- Holds a small limit switch above a valve's sliding stem, whose notch lifts the switch's roller by 1 mm.
- Datum: the switch's axis on the plate's underside; y toward the hand lever.
- Switch: M12x1 bush, 13.5 mm long, clamped by two nuts of 14 mm across flats, one on each side; they also set its height.
- Support: the flat top of a bracket, from y = −28 to −14, with two M4 threads at x = ±8, y = −21.
- The lever swings to within y = 12 on the other side.
- Load: 4 N upward from the roller, plus a 75 g switch.
- Outdoors under a cover panel, with some oil.
- Needed: 1,200 a year.

A flat strip is enough, because the bracket's top already lies at a usable height. I laser cut it from 2 mm galvanised DX51D, 26 x 38 mm, and tumble it to break the edges. It needs no bend and no coating after cutting.

The roller's 4 N pushes the plate up, away from the bracket, so the screws hold it, 21 mm from the switch's axis, and its front edge bears on the bracket 7 mm behind them. This bends the plate by about 0.005 mm at the switch. That is nothing against the 1 mm lift that has to switch the contact.

The 12.2 mm hole takes the bush, and the thin plate leaves the two nuts enough thread to set the height. Two 4.5 mm holes take the M4 screws. The front edge ends flush with the bracket at y = −28. The rear edge stops at y = 10, which supports the nut's corners at 8.1 mm and stays 2 mm clear of the lever. The corners have a 3 mm radius.

CAD program (CadQuery, mm):

```python
"""Switch plate. Origin under the switch's bush."""

import cadquery as cq

BOTH = (-1, 1)
M4_HOLE = 4.5
VALVE_REAR = 38
NOTCH_Y = 66
BRACKET_T = 14
SWITCH_PLATE_W = 26
SWITCH_PLATE_REAR = 10
SWITCH_PLATE_T = 2
SWITCH_SCREW_X = 8
HOLE_12 = 12.2

screws = VALVE_REAR + BRACKET_T / 2 - NOTCH_Y
front = screws - BRACKET_T / 2

result = (
    cq.Workplane("XY")
    .center(0, (front + SWITCH_PLATE_REAR) / 2)
    .rect(SWITCH_PLATE_W, SWITCH_PLATE_REAR - front)
    .extrude(SWITCH_PLATE_T)
    .edges("|Z")
    .fillet(3)
    .cut(cq.Workplane("XY").circle(HOLE_12 / 2).extrude(SWITCH_PLATE_T))
    .cut(
        cq.Workplane("XY")
        .pushPoints([(s * SWITCH_SCREW_X, screws) for s in BOTH])
        .circle(M4_HOLE / 2)
        .extrude(SWITCH_PLATE_T)
    )
)
```
